A plastic cover protects the power electronics at the back of a drone. Its rim, 2.5 mm thick, stands over a flat deck, and spray must not run in between. Coordinates are from the frame's centre: u forward, v to the left, symmetrical about v = 0.

- The rim's outside and the deck's edge run through (−335, 0), (−335, 53), (−319, 72), (−287, 75), (−287, 140), (−210, 140), (−210, 189), (−404, 189), (−448, 72), (−448, 0).
- Posts hold the rim 2 mm above the deck.
- Screw heads 10.5 mm across stand on the deck at u −277 and −339, v ±169.
- The cover comes off for service.

Needed: 300 a year.

A closed frame of sponge, 3 mm thick, is laser-cut in one piece. A strip laid round the edge would have joints at the corners, just where water collects.

The posts set the gap at 2 mm, so the sponge is squeezed by a third, whoever tightens the screws. It is closed-cell, and so does not soak up water.

The outer edge follows the given outline. The frame is about 7 mm wide all round: the 2.5 mm rim lands on it even when the cover sits a little off, and there is enough face for the adhesive that holds it to the deck. Along the sides it ends at v 182, nearly 8 mm clear of the screw heads. Small radii of 2 to 4 mm at the outer corners match the deck.

The model, in build123d:

```python
"""Rear seal."""

from build123d import *

FOAM_T = 3


def rounded_outline(corners):
    """A sketch through (x, y) or (x, y, radius) corners."""
    with BuildSketch(mode=Mode.PRIVATE) as sketch:
        Polygon(*[c[:2] for c in corners], align=None)
        for c in corners:
            if len(c) > 2:
                fillet(sketch.vertices().sort_by_distance((*c[:2], 0))[0], c[2])
    face = sketch.sketch.face()
    return face if face.normal_at().Z > 0 else -face


def both_sides(half):
    """Corners on the +y side, followed by their mirror images."""
    return half + [(x, -y, *r) for x, y, *r in reversed(half) if y]


REAR_RIM = [(-335, 0), (-335, 53), (-319, 72), (-287, 75, 2), (-287, 140, 2), (-210, 140, 2), (-210, 189, 2), (-404, 189, 4), (-448, 72, 4)]
outline = REAR_RIM
inner = [(-342, 55), (-322, 79), (-294, 81), (-294, 147), (-217, 147), (-217, 182), (-399, 182), (-441, 71)]

with BuildPart() as strip:
    with BuildSketch():
        add(rounded_outline(both_sides([c for c in outline if c[1]])))
        add(rounded_outline(both_sides(inner)), mode=Mode.SUBTRACT)
    extrude(amount=FOAM_T)

result = strip.part
```
